Behind each rotary control on a cabinet door sits a small flag that shows the last command. Design its cover, which is also the control's dial.

Datum: the control's axis on the door's face; heights are toward the operator.

- The flag's hub is 20 across up to 5 high, then a 12 mm journal up to 7 high. This part bears the journal. A spring washer presses the hub forward with 4 N.
- The flag's vane reaches 26 mm from the axis, up to 4.8 high, and sweeps from -20° to 200° (90° is up). It turns 45° between its two colours. Only one may show, straight above the axis.
- Three M4 screws at (±25.2, 29.5) and (0, -26) pass through and clamp the switch behind the door. Their heads, 8 across and 2.4 high, mustn't stand proud.
- The handle turns 9 in front of the door; a label starts 47 above the axis.
- 600 a year, indoors.

The cover has to clamp, bear and hide in under 9 mm of height. Pressed bakelite suits it: it is stiff, it creeps little under the screws, and one mould forms all the features.

It is 71.5 × 74.5 × 7.5 mm, hollowed 5 deep from behind, which leaves a 2.5 mm face. The flag's hub runs against that face, and its journal turns in a 12.3 mm hole. Solid bosses, 17 × 16, stand on the door round each screw, so tightening loads them in compression and not the thin face. The upper two stay about 2 mm outside the vane's 26 mm sweep. The screw heads sink into 8.6 mm recesses, 2.5 deep.

The window runs from 17 to 24 above the axis and widens from 8.4 to 11.6. Seen from the axis it covers 28°, less than the flag's 45° step, so one colour fills it. A raised rim, 0.5 high, marks the dial. The sides lean 2° for the mould.

The model, in CadQuery:

```python
"""Escutcheon."""

from math import cos, radians, sin, tan
import cadquery as cq

DRAFT = 0.6
SLOPE = tan(radians(DRAFT))
SWITCH_SCREWS = [(-25.2, 29.5), (25.2, 29.5), (0, -26)]
ROTOR_PLAY = 0.3
ESCUTCHEON, ESCUTCHEON_WALL, ESCUTCHEON_RISE, DIAL = (71.5, 74.5, 7.5), 2.5, 1, 29
ESCUTCHEON_CORNER, ESCUTCHEON_EDGE, DIAL_ARC, DIAL_RIM, SCREW_ROOM = 10, 1.5, 220, (1.5, 0.5), 8.6
DIAL_FOOT = (52, 20.5)  # the straight rib under the dial: its length and its drop
SCREW_BOSS = (17, 16)
FLAG_WINDOW = [(-4.2, 17), (4.2, 17), (5.8, 24), (-5.8, 24)]
FLAG_FACE = ESCUTCHEON[2] - ESCUTCHEON_WALL
FLAG_JOURNAL = 12
CLEAR = {3: 3.4, 4: 4.5, 5: 5.5, 6: 6.6, 8: 9, 12: 13.5}


def polar(radius, angle):
    return radius * cos(radians(angle)), radius * sin(radians(angle))


def arc_rib(radius, rib, start, end):
    """The outline of a rib within the radius, from start to end."""
    inner, middle = radius - rib, (start + end) / 2
    return (
        cq.Workplane("XY", origin=(0, 0, thickness))
        .moveTo(*polar(radius, start))
        .threePointArc(polar(radius, middle), polar(radius, end))
        .lineTo(*polar(inner, end))
        .threePointArc(polar(inner, middle), polar(inner, start))
        .close()
    )


def flared(d, length):
    """The room of the screws' core pins, which widens downwards from d."""
    return (
        cq.Workplane("XY")
        .pushPoints(SWITCH_SCREWS)
        .circle(d / 2 + length * SLOPE)
        .extrude(length, taper=DRAFT)
    )


width, height, thickness = ESCUTCHEON
plate = cq.Sketch().rect(width, height).vertices().fillet(ESCUTCHEON_CORNER)
dial = (
    cq.Workplane("XY", origin=(0, ESCUTCHEON_RISE, 0))
    .placeSketch(plate)
    .extrude(thickness, taper=2)
    .faces(">Z")
    .edges()
    .fillet(ESCUTCHEON_EDGE)
)

room = (  # for the flag, between the screws' bosses
    cq.Sketch()
    .push([(0, ESCUTCHEON_RISE)])
    .rect(width - 2 * ESCUTCHEON_WALL, height - 2 * ESCUTCHEON_WALL)
    .reset()
    .vertices("<Y")
    .chamfer(4.5)
    .reset()
    .push(SWITCH_SCREWS)
    .rect(*SCREW_BOSS, mode="s")
    .reset()
    .vertices()
    .fillet(3)
    .reset()
)
dial = dial.cut(cq.Workplane("XY").placeSketch(room).extrude(FLAG_FACE, taper=2))

# rim of the dial
rim = arc_rib(DIAL, DIAL_RIM[0], 90 - DIAL_ARC / 2, 90 + DIAL_ARC / 2).extrude(DIAL_RIM[1])
foot = (
    cq.Workplane("XY", origin=(0, -DIAL_FOOT[1], thickness))
    .rect(DIAL_FOOT[0], DIAL_RIM[0])
    .extrude(DIAL_RIM[1])
)
dial = dial.union(rim).union(foot)

dial = dial.cut(cq.Workplane("XY").polyline(FLAG_WINDOW).close().extrude(thickness))
dial = dial.cut(cq.Workplane("XY").circle((FLAG_JOURNAL + ROTOR_PLAY) / 2).extrude(thickness))

screw_rooms = (
    cq.Workplane("XY", origin=(0, 0, FLAG_FACE))
    .pushPoints(SWITCH_SCREWS)
    .circle(SCREW_ROOM / 2)
    .extrude(ESCUTCHEON_WALL)
)
dial = dial.cut(screw_rooms).cut(flared(CLEAR[4], FLAG_FACE))

result = dial
```
